- The running surface of a small free-swivelling front wheel on a garden robot. It should roll quietly on paving and not cut into turf when the wheel turns on the spot.
- It sits on a polypropylene hub, 38 mm wide. The hub's rim tapers from a radius of 36.7 mm on one face to 36.2 mm on the other.
- Rolling radius: 42.5 mm, within 0.5 mm, since it sets the height of the robot's nose.
- The fork leaves a radius of 44 mm and a width of 39 mm.
- Load: 17 N at rest, 100 N in a hole, 50 N sideways.
- Wet grass, grit, sun, frost.
- Yearly need: 40,000.

The tyre must stay on under side load without any lip on the hub, so I mould it straight onto the hub. A TPE grade made for polypropylene bonds to it while hot, which saves gluing and stretching. The taper of the seat comes from the hub's draft, and the tyre's bore simply follows it.

In the middle the tyre is 6 mm thick, enough to soften paving joints. The tread is crowned: it runs at about 42.4 mm in the middle and falls to 41.3 mm near the shoulders. On hard ground it touches with a narrow band and swivels easily, while on turf it sinks in and uses its full width.

The shoulders are rounded by 4 mm and drop to a radius of 38 mm at the faces. That keeps a sharp edge from scraping the grass as the wheel turns. There is no tread pattern, because this wheel neither drives nor steers and grooves would only collect clippings.

CAD program (build123d, mm):

```python
"""Caster tyre."""

import math
from functools import cache
from build123d import *

CASTER_R = 42.5
CASTER_W = 38
CASTER_HUB_R = 36.5


def outline(points, axis="z", at=0):
    """A closed wire square to an axis, through (u, v) or (u, v, corner radius): x, y for z; x, z for y; y, z for x."""
    put = {"z": lambda p: Vector(p[0], p[1], at), "y": lambda p: Vector(p[0], at, p[1]), "x": lambda p: Vector(at, p[0], p[1])}[axis]
    turns = []
    for before, here, after in zip(points[-1:] + points[:-1], points, points[1:] + points[:1]):
        corner = put(here)
        if len(here) < 3 or not here[2]:
            turns.append([corner])
            continue
        a, b = (put(before) - corner).normalized(), (put(after) - corner).normalized()
        half = math.radians(a.get_angle(b)) / 2
        reach = here[2] / math.tan(half)
        turns.append([corner + a * reach, corner + (a + b).normalized() * (here[2] / math.sin(half) - here[2]), corner + b * reach])
    edges = []
    for turn, following in zip(turns, turns[1:] + turns[:1]):
        if len(turn) == 3:
            edges.append(Edge.make_three_point_arc(*turn))
        edges.append(Edge.make_line(turn[-1], following[0]))
    return Wire(edges)


def revolved(profile):
    """A piece of revolution from its half section."""
    with BuildPart() as piece:
        with BuildSketch(Plane.XZ):
            add(Face(outline(profile)))
        revolve(axis=Axis.Z)
    return piece.part


@cache
def make_caster_tyre():
    half = CASTER_W / 2
    return revolved([(CASTER_HUB_R - 0.3, half), (CASTER_R - 4.5, half), (CASTER_R - 1.2, half - 4, 4), (CASTER_R + 0.06, 0, 40), (CASTER_R - 1.2, 4 - half, 4), (CASTER_R - 4.5, -half), (CASTER_HUB_R + 0.2, -half)])


result = make_caster_tyre()
```
